- Middle body of a small gripper. Carries its motor between the guide body and a flange 22 mm above. x runs toward the lead; heights are from the lower joint, at the body's centre.
- Motor 22 x 26, along x at y 1.6, height 7.5; front face x 14.5, pilot 10 x 1, three M2 on a 17 circle. It sheds 3.5 W.
- Encoder board behind the motor: x -19.8 to -19, y -8 to 12.5, height -1.9 to 16.9; its sockets reach x -22.7.
- Gears end at x 22.7: tip radius 5.8 on the motor; 11.2 at y -5.5, height -7.1. The small one's set screw, at x 17.6, is reached from -y.
- M3 screws pass at (±8, ±20.5). 3 mm dowels: below (-2, ±20), above (2, ±20).
- M5 heads, 8.5 wide, hang under the flange at (±19, ±19).
- End covers at x ±23.1: M2 at y ±11.5, height 16.5.
- 7.2 lead at height 24, with a ferrule 8 x 6.5 on its end, which stops against the body at x -8; clamp 6.3 x 17.5 from x -14.5 to -8.2, its screws at x -11; motor plug 7.8 x 4.2; M2 earth lug.
- 600 a year.

Six sides carry features and 600 a year doesn't repay a casting tool, so I mill it from 6061 bar, which also conducts the motor's heat, and anodise it. The film insulates, so the earth lug's seat and both joint faces round the M3 holes are masked and stay bare: the earth passes there to guide body and flange.

The motor slides into a 22.2 mm bore from the front; paste fills the 0.1 mm round it. A wall 2.5 mm thick takes its pilot and screws. Behind the wall a room 6.1 mm deep holds the gears, with 0.3 mm round the large one.

The corners are cut back to a 29 mm waist. Its sides lie 4.5 mm from the M5 axes, so the heads clear by 0.25 mm. The middle 24 mm keeps the full 46 mm width for the M3 screws and dowels.

The top is milled with a round bed for the lead, a nest for the clamp and bays for plug and lug. Under the plug bay only 0.7 mm remains over the motor bore, and the clamp's nest opens into it. An M4 thread on the -y side takes a plug over the key hole.

CAD program (build123d, mm):

```python
"""Drive housing. The lower joint lies at z = 30, so a height above it is z - 30."""

import math
from build123d import *

LENGTH, WIDTH = 50, 46
LEDGE_Z = 13
SEAM_Z = 30
FLANGE_Z = 52
WAIST, POCKET_X, POCKET_Z, POCKET_R = 29, 12, 32, 2.5  # corner pockets for the mounting screws' heads
COVER_T = 1.9
END_X = LENGTH / 2 - COVER_T
COVER_SCREWS = [(-11.5, 46.5), (11.5, 46.5), (-19, 22.5), (19, 22.5)]
COVER_THREAD = 4.8
PITCH = {1.6: 0.35, 2: 0.4, 3: 0.5, 4: 0.7, 7: 0.75}
CLEAR = {1.6: 1.8, 2: 2.2, 3: 3.4}
LEAD = 0.3  # lead-in chamfer
POINT_ANGLE, REAM_STOCK, REAM_RUN = 140, 0.2, 0.6
PRESS = 0.02
CORNER_R = 2.5  # milled inside corners
TIE_SCREWS = [(x, y) for x in (-8, 8) for y in (-20.5, 20.5)]
SLOT_W = 8
CABLE_Z = 54
CLAMP_X = -11
SEAM_DOWELS, FLANGE_DOWELS = [(-2, -20), (-2, 20)], [(2, -20), (2, 20)]  # off centre, so that the housings fit one way only
DOWEL_D = 3
DOWEL_IN = 4.5
DOWEL_SEAT = 4
DOWEL_PLAY = 0.03
MOTOR_Y, MOTOR_Z, MOTOR_X = 1.6, 37.5, 14.5
PILOT_D = 10
MOTOR_PCD = 17
MOTOR_SCREWS = [(MOTOR_Y + MOTOR_PCD / 2 * math.cos(a), MOTOR_Z + MOTOR_PCD / 2 * math.sin(a)) for a in map(math.radians, (90, 210, 330))]
GEAR_MODULE, MOTOR_TEETH, GEAR_TEETH = 0.4, 27, 54
CENTRES, LEAN = GEAR_MODULE * (MOTOR_TEETH + GEAR_TEETH) / 2, 26
SCREW_Y = MOTOR_Y - CENTRES * math.sin(math.radians(LEAN))
SCREW_Z = MOTOR_Z - CENTRES * math.cos(math.radians(LEAN))
GEAR_ROOM_R = 11.5
MOTOR_ROOM_D = 22.2  # heat-conducting paste fills the gap round the motor's can
WALL_X, PINION_ROOM_R = 17, 10.9
BOARD_ROOM_X, BOARD_ROOM_W, BOARD_ROOM_Z, HATCH_W = -16, 26, 43.5, 18.4
NEST_X, NEST_W, NEST_Z = (-14.7, -8), 17.8, 46.5  # the cable clamp waits here for its screws
WAY_X, WAY_Y, WAY_Z = -5, (6, 13.6), 48.8  # ways for the wires, on both sides of the clamp
PLUG_BAY_X, PLUG_BAY_Y, PLUG_BAY_Z = (-10.5, 11), (-17.2, -4.6), 47.5
EARTH_BAY_X, EARTH_BAY_Y, EARTH_AT, EARTH_THREAD = (-10.5, 0), (9, 15.8), (-3.5, 12.4), 4.1
SERVICE_X, PLUG_THREAD = 17, 5.2
CABLE_D = 7.2
BED_Z = CABLE_Z + (SLOT_W - CABLE_D) / 2  # the jacket lies on the housing, whose end stops the ferrule against a pull
MAX_Z = (Align.CENTER, Align.CENTER, Align.MAX)
FRONT, REAR, NEAR, UNDER = (0, -90, 0), (0, 90, 0), (90, 0, 0), (180, 0, 0)  # the way a face looks


def point(d):
    """Height of a drill's point."""
    return d / 2 / math.tan(math.radians(POINT_ANGLE / 2))


def tap_run(d):
    """How far the core hole runs on under a blind thread."""
    return 2 * PITCH[d]


def bore(d, depth, lead=0):
    """A flat-bottomed hole at the current locations, with a lead-in."""
    Cylinder(d / 2, depth, align=MAX_Z, mode=Mode.SUBTRACT)
    if lead:
        Cone(d / 2, d / 2 + lead, lead, align=MAX_Z, mode=Mode.SUBTRACT)


def drilled(d, depth):
    bore(d, depth)
    with Locations((0, 0, -depth)):
        Cone(0, d / 2, point(d), align=MAX_Z, mode=Mode.SUBTRACT)


def tapped(d, depth):
    bore(d, depth)
    drilled(d - PITCH[d], depth + tap_run(d))


def reamed(d, depth, lead=LEAD):
    bore(d, depth, lead)
    drilled(round(d - REAM_STOCK, 1), depth + REAM_RUN)


def panel(xs, ys, r=0, mode=Mode.ADD):
    """A rectangle between the given limits in the current sketch."""
    with Locations((sum(xs) / 2, sum(ys) / 2)):
        if r:
            RectangleRounded(abs(xs[1] - xs[0]), abs(ys[1] - ys[0]), r, mode=mode)
        else:
            Rectangle(abs(xs[1] - xs[0]), abs(ys[1] - ys[0]), mode=mode)


def block(xs, ys, zs, mode=Mode.ADD):
    with Locations((sum(xs) / 2, sum(ys) / 2, sum(zs) / 2)):
        Box(abs(xs[1] - xs[0]), abs(ys[1] - ys[0]), abs(zs[1] - zs[0]), mode=mode)


def both(size):
    return -size / 2, size / 2


def cable_bed(x0, x1, z):
    """The round way that the cable lies in."""
    with Locations(Location(((x0 + x1) / 2, 0, z), REAR)):
        Cylinder(SLOT_W / 2, x1 - x0, mode=Mode.SUBTRACT)


def cover_threads(above_seam):
    for x, way in ((-END_X, FRONT), (END_X, REAR)):
        with Locations(*[Location((x, y, z), way) for y, z in COVER_SCREWS if (z > SEAM_Z) == above_seam]):
            tapped(2, COVER_THREAD)


with BuildPart() as housing:
    block((-END_X, END_X), both(WIDTH), (SEAM_Z, FLANGE_Z))
    for y in (-WAIST / 2, WIDTH / 2):
        with BuildSketch(Plane.XZ.offset(-y)):
            for s in (-1, 1):
                panel((s * POCKET_X, s * LENGTH), (POCKET_Z, FLANGE_Z), POCKET_R)
        extrude(amount=(WIDTH - WAIST) / 2, mode=Mode.SUBTRACT)
    cable_bed(NEST_X[1] - CORNER_R, END_X, BED_Z)
    # From the front: motor and encoder board
    with Locations(Location((-END_X, MOTOR_Y, MOTOR_Z), FRONT)):
        bore(MOTOR_ROOM_D, END_X + MOTOR_X)
    with BuildSketch(Plane.YZ.offset(-END_X)):
        panel(both(BOARD_ROOM_W), (LEDGE_Z, BOARD_ROOM_Z), CORNER_R)
        panel(both(HATCH_W), (SEAM_Z, FLANGE_Z))
    extrude(amount=END_X + BOARD_ROOM_X, mode=Mode.SUBTRACT)
    with Locations(Location((MOTOR_X, MOTOR_Y, MOTOR_Z), FRONT)):
        bore(PILOT_D, WALL_X - MOTOR_X, LEAD)
    with Locations(*[Location((MOTOR_X, y, z), FRONT) for y, z in MOTOR_SCREWS]):
        bore(CLEAR[2], WALL_X - MOTOR_X)
    # From the rear: the spur pair
    with BuildSketch(Plane.YZ.offset(WALL_X)):
        with Locations((MOTOR_Y, MOTOR_Z)):
            Circle(PINION_ROOM_R)
        with Locations((SCREW_Y, SCREW_Z)):
            Circle(GEAR_ROOM_R)
        panel((MOTOR_Y - PINION_ROOM_R, MOTOR_Y + PINION_ROOM_R), (SCREW_Z, MOTOR_Z))
    extrude(amount=END_X - WALL_X, mode=Mode.SUBTRACT)
    # Service hole over the motor pinion's set screw
    with Locations(Location((SERVICE_X, -WAIST / 2, MOTOR_Z), NEAR)):
        bore(4, PLUG_THREAD)
        bore(4 - PITCH[4], WAIST / 2)
    # From above: the cable clamp's nest, ways for the wires, bays for the motor's connector and the earth lug
    with BuildSketch(Plane.XY.offset(NEST_Z)):
        panel(NEST_X, both(NEST_W), CORNER_R)
        panel((-LENGTH, CLAMP_X), both(2 * WAY_Y[0]))
    extrude(amount=FLANGE_Z - NEST_Z, mode=Mode.SUBTRACT)
    with BuildSketch(Plane.XY.offset(WAY_Z)):
        for s in (-1, 1):
            panel((-LENGTH, WAY_X), (s * WAY_Y[0], s * WAY_Y[1]), CORNER_R)
        panel(EARTH_BAY_X, EARTH_BAY_Y, CORNER_R)
    extrude(amount=FLANGE_Z - WAY_Z, mode=Mode.SUBTRACT)
    with BuildSketch(Plane.XY.offset(PLUG_BAY_Z)):
        panel(PLUG_BAY_X, PLUG_BAY_Y, CORNER_R)
    extrude(amount=FLANGE_Z - PLUG_BAY_Z, mode=Mode.SUBTRACT)
    with Locations((*EARTH_AT, WAY_Z)):
        tapped(2, EARTH_THREAD)
    with Locations(*[(x, y, FLANGE_Z) for x, y in TIE_SCREWS]):
        bore(CLEAR[3], FLANGE_Z - SEAM_Z)
    with Locations(*[(x, y, FLANGE_Z) for x, y in FLANGE_DOWELS]):
        reamed(DOWEL_D - PRESS, DOWEL_IN)
    with Locations(*[Location((x, y, SEAM_Z), UNDER) for x, y in SEAM_DOWELS]):
        reamed(DOWEL_D + DOWEL_PLAY, DOWEL_SEAT)
    cover_threads(above_seam=True)

result = housing.part
```
